Design the body between the front flange and the rear shield of an 80 mm servo motor. It holds the stator, sheds its heat and runs near 100 °C; its grip must last to 110 °C.

Levels run back from the motor's mounting face; +y is the top. The flange's face is at 9 mm, the shield's at 96.5. Both have spigots 74.97 across and 5 long, with O-rings. Four M4 screws enter from each end at (-21, 35.5) and every 90 degrees, 7.5 deep in front and 8.5 behind. The steel stator pack is 75.12 across and lies from 29 to 77. Its notch at the top takes a 3 mm pin at level 75. Mounting bolts at (±31.8, ±31.8) need a free radius of 5.5 along the whole body, which must stay within 80 mm square.

Four leads leave at the top through a 6 mm hole at 88.5. Their hood has M2.5 screws at x = ±13, level 86.5.

Peak torque is 7.2 N m. We build 20,000 a year.

The section is the same from end to end, so I saw it from a 6063-T6 extrusion, then face, bore, drill and tap it. A casting's draft would eat the wall, which is only 2.0 mm beside the bolts (45 - 5.5 - 37.5) and 2.5 mm at the flats.

The bore is 75.00 mm, so the pack is a shrink fit of 0.12 mm. At 110 °C, 0.12 - 75 x 11e-6 x 90 = 0.046 mm is left. With the 2.0 mm wall that gives about 2.3 MPa, or some 95 N m at a friction of 0.1, against 7.2 needed. Cold, an even wall would carry 0.12 / 75 x 70,000 = 112 MPa. Ours swells to 10 mm between flats and bolts and stretches like one of about 4 mm, so the 2.0 mm strips would see up to 112 x 4 / 2.0 = 224 MPa. 6063-T6 yields from about 170 MPa, so they give a little as the housing cools, and keep a pull of 170 x 2.0 = 340 N per mm of length. Warming to 110 °C takes off 0.074 / 75 x 70,000 x 4 = 276 N. The 64 N left make 64 / 37.5 = 1.7 MPa, so I count on some 70 N m, not 95: still over nine times the need.

In front of the pack the bore narrows by 0.7 mm a side, and this shoulder stops the pack at level 29 as it drops into the hot housing. The pin's hole clocks it. The M4 threads are 9 mm deep in front and 10 mm behind, 1.5 mm past the screw tips.

The part in CadQuery (millimetres):

```python
"""Middle housing."""

from math import radians, sqrt, tan
import cadquery as cq

side = 80  # flange square
plate = 9  # flange thickness
pcd = 90
relief = 5.5  # room round the mounting bolts, along the body
tie = (-21, 35.5)  # place of one of the four screws in each end of the housing
tie_m = 4
tie_len = 12
stator = 75
stack_z = 29
stack = 48
housing_end = 96.5
back = 104.5  # rear face of the rear shield
lead_z = 88.5  # where the phase leads leave
lead_hole = 6

half = side / 2
bolt = pcd / 2 / sqrt(2)
notch_h = tie_m + 0.5
pin_z = stack_z + stack - 2

HOOD_SCREW = 13  # from the middle, to each side
PITCH = 0.7
LEAD_IN = 0.5
STATOR_PIN, STATOR_STOP = 3, 0.7  # the pin clocks the stator as it drops into the hot housing, and the shoulder stops it
SPIGOT = 5
HOOD_M = 2.5


def fourfold(x, y):
    return [(x, y), (-y, x), (-x, -y), (y, -x)]


def tapped(m, depth):
    """A blind tapped hole: the thread at its major diameter, then the tap drill and its point."""
    drill, full = (m - PITCH) / 2, depth + 2 * PITCH
    return (
        cq.Workplane("XZ")
        .polyline([(0, 0), (m / 2, 0), (m / 2, depth), (drill, depth), (drill, full), (0, full + drill / tan(radians(70)))])
        .close()
        .revolve(360, (0, 0), (0, 1))
    )


def reach(edge):
    """How far an upright edge lies from the axis, along x or y."""
    at = edge.Center()
    return max(abs(at.x), abs(at.y))


# The body's section: a square whose corners leave room for the mounting bolts.
near = bolt - relief
length = housing_end - plate
body = (
    cq.Workplane("XY", origin=(0, 0, plate))
    .rect(side, 2 * near)
    .extrude(length)
    .union(cq.Workplane("XY", origin=(0, 0, plate)).rect(2 * near, side).extrude(length))
)
body = body.edges("|Z").filter(lambda e: reach(e) < half - 1).fillet(relief)
body = body.edges("|Z").filter(lambda e: reach(e) > half - 0.5).fillet(1)

# The front spigot's seat, the shoulder under the stator, and the seat of stator and rear spigot.
r, stop = stator / 2, stator / 2 - STATOR_STOP
bore = (
    cq.Workplane("XZ")
    .polyline([
        (0, plate),
        (r + LEAD_IN, plate),
        (r, plate + 2 * LEAD_IN),
        (r, plate + SPIGOT + 1),
        (stop, plate + SPIGOT + 2),
        (stop, stack_z),
        (r, stack_z),
        (r, housing_end - 2 * LEAD_IN),
        (r + LEAD_IN, housing_end),
        (0, housing_end),
    ])
    .close()
    .revolve(360, (0, 0), (0, 1))
)
body = body.cut(bore)

# Depth of the threads in the housing's front or rear face.
# the cover's gasket lies over the heads, so they are sunk below the rear face
shield_notch = min(housing_end + plate - notch_h, back - notch_h)
front_depth = tie_len - (plate - notch_h) + 1.5
rear_depth = tie_len - (shield_notch - housing_end) + 1.5
front_thread = tapped(tie_m, front_depth)
rear_thread = tapped(tie_m, rear_depth).rotate((0, 0, 0), (1, 0, 0), 180)
for x, y in fourfold(*tie):
    body = body.cut(front_thread.translate((x, y, plate)))
    body = body.cut(rear_thread.translate((x, y, housing_end)))

# Holes in the top: phase leads, stator pin and the hood's screws.
top = cq.Workplane("XZ", origin=(0, half, 0))
power_z = lead_z - 2
body = body.cut(top.center(0, lead_z).circle(lead_hole / 2).extrude(10))
top = cq.Workplane("XZ", origin=(0, half, 0))
body = body.cut(top.center(0, pin_z).circle(STATOR_PIN / 2).extrude(10))
top = cq.Workplane("XZ", origin=(0, half, 0))
body = body.cut(
    top.pushPoints([(HOOD_SCREW, power_z), (-HOOD_SCREW, power_z)]).circle(HOOD_M / 2).extrude(10)
)

result = body
```
